Between the liquid tank and the battery of a spray drone stands a wall, one per drone, 500 a year. Take as datum the middle of its battery face, at half the height of the frame's 70 mm beams. The side beams' inner faces lie 145 mm to either side, with M4 threads 15 mm toward the tank and 26 mm above and below. Two battery rails bolt to the battery face with M4 at ±96 mm, ±26 mm. Between them a glide strip for the battery, 150 × 14 mm, is glued to this face, centred 26 mm up. A power socket with a 22 × 46 mm body and M3 screws 29 mm above and below its centre sits 119 mm to one side. The tank leans on two pads, 50 × 14 mm, centred at ±36 mm and 53 mm up; when a full tank surges back at about 0.3 g they push with 35 N each. Spray and wash water reach it, and every gram counts.

This is a flat wall with fixings on three planes, so I cut it from 2 mm 5052-H32, bend it twice and anodise it. The two 26 mm lips lie against the side beams and take their screws, which spares separate angles.

Only the middle has to rise above the beams to meet the tank's pads. There a fence stands 26 mm higher, 150 mm wide at its foot and 126 mm at its top, just wider than the pads.

Three windows, 46 × 42 mm, save mass. They sit 4 mm below centre, which keeps them 2 mm clear of the glide strip and leaves a 44 mm strip of wall over the middle one. The rails hang from the wall and don't prop it, so the push goes out to the side beams. If this strip alone carried it at the middle, it would bear 35 N × 109 mm / 29 mm³ = 131 MPa. At the fence's foot, 75 mm out, where the window's corner is already rounding off, 20 mm of sheet above the window and 12 mm below it share 35 N × 70 mm / 21.3 mm³ = 115 MPa. Both are under the sheet's yield of about 190 MPa, but leave no room for larger windows. The socket's opening is 23 × 47 mm, half a millimetre clear all round, and is cut on both sides, though one socket is fitted.

The part in FreeCAD (millimetres):

```python
"""Partition."""

import FreeCAD as App
import Part
from FreeCAD import Vector

SIDES = (1, -1)
CLEAR = {3: 3.4, 4: 4.5, 5: 5.5, 6: 6.6}  # clearance holes by thread
CORNER_X = 155
BEAM_W = 20
BEAM_H = 70
TONGUE_RIBS = (41, 59)
BEAM_SCREW_Z = 26
PARTITION_Y, PARTITION_LIP, PARTITION_SCREW_Y, FENCE = 77, 26, 62, (150, 26)  # the fence stands behind the tank
SHEET = 2
RAIL_SCREW_X = CORNER_X - TONGUE_RIBS[1]
SOCKET_X = 119
SOCKET = (22, 46)
SOCKET_SCREW = 29


def mirrored(half):
    """A plan outline from its +x half."""
    return [*half, *[(-x, y) for x, y in reversed(half)]]


def four(a, b):
    return [(i * a, j * b) for i in SIDES for j in SIDES]


def drill(shape, places, d, depth):
    """Holes in the shape, each from its origin against the way it faces."""
    return shape.cut([Part.makeCylinder(d / 2, depth, origin, -way) for origin, way in places])


def folded(half, lip, width, thick=SHEET):
    """Sheet with a lip at each end, bent to an inner radius of its thickness, width wide about the XY plane."""
    plan = mirrored([(half, -lip), (half, 0)])
    plan += [(-half + thick, -lip), (-half + thick, -thick), (half - thick, -thick), (half - thick, -lip)]
    # mirrored() runs from the +x lip round the outside to the -x lip
    points = [Vector(x, y, -width / 2) for x, y in plan]
    sheet = Part.Face(Part.makePolygon(points + points[:1])).extrude(Vector(0, 0, width))
    for y, radius in ((0, 2 * thick), (-thick, thick)):
        bends = [e for e in sheet.Edges
                 if abs(e.CenterOfMass.z) < 1e-6 and abs(e.CenterOfMass.y - y) < 1e-6]
        sheet = sheet.makeFillet(radius, bends)
    return sheet


def window(x, z, width, height, radius):
    """A cutter through the sheet with rounded corners, centred on x and z."""
    box = Part.makeBox(width, SHEET, height, Vector(x - width / 2, -SHEET, z - height / 2))
    corners = [e for e in box.Edges if abs(e.CenterOfMass.y + SHEET / 2) < 1e-6]
    return box.makeFillet(radius, corners)


PARTITION_HALF = CORNER_X - BEAM_W / 2


def make_partition():
    """Parts the tank bay from the battery bay; its rear face lies at y = 0."""
    p = folded(PARTITION_HALF, PARTITION_LIP, BEAM_H + 2 * FENCE[1])
    outline = mirrored([(CORNER_X, -BEAM_H / 2), (CORNER_X, BEAM_H / 2), (FENCE[0] / 2, BEAM_H / 2), (FENCE[0] / 2 - 12, BEAM_H / 2 + FENCE[1])])
    points = [Vector(x, 0, z) for x, z in outline]
    p = p.common(Part.Face(Part.makePolygon(points + points[:1])).extrude(Vector(0, -PARTITION_LIP, 0)))
    p = drill(p, [(Vector(x, 0, z), Vector(0, 1, 0)) for x, z in four(RAIL_SCREW_X, BEAM_SCREW_Z)], CLEAR[4], SHEET)
    p = drill(p, [(Vector(i * PARTITION_HALF, PARTITION_SCREW_Y - PARTITION_Y, z), Vector(i, 0, 0)) for i, z in four(1, BEAM_SCREW_Z)], CLEAR[4], SHEET)
    windows = [window(i * SOCKET_X, 0, SOCKET[0] + 1, SOCKET[1] + 1, 3) for i in SIDES]
    windows += [window(x, -4, 46, 42, 10) for x in (-56, 0, 56)]
    p = p.cut(windows)
    p = drill(p, [(Vector(x, 0, z), Vector(0, 1, 0)) for x, z in four(SOCKET_X, SOCKET_SCREW)], CLEAR[3], SHEET)
    return p.removeSplitter()


result = make_partition()
Part.show(result)
```
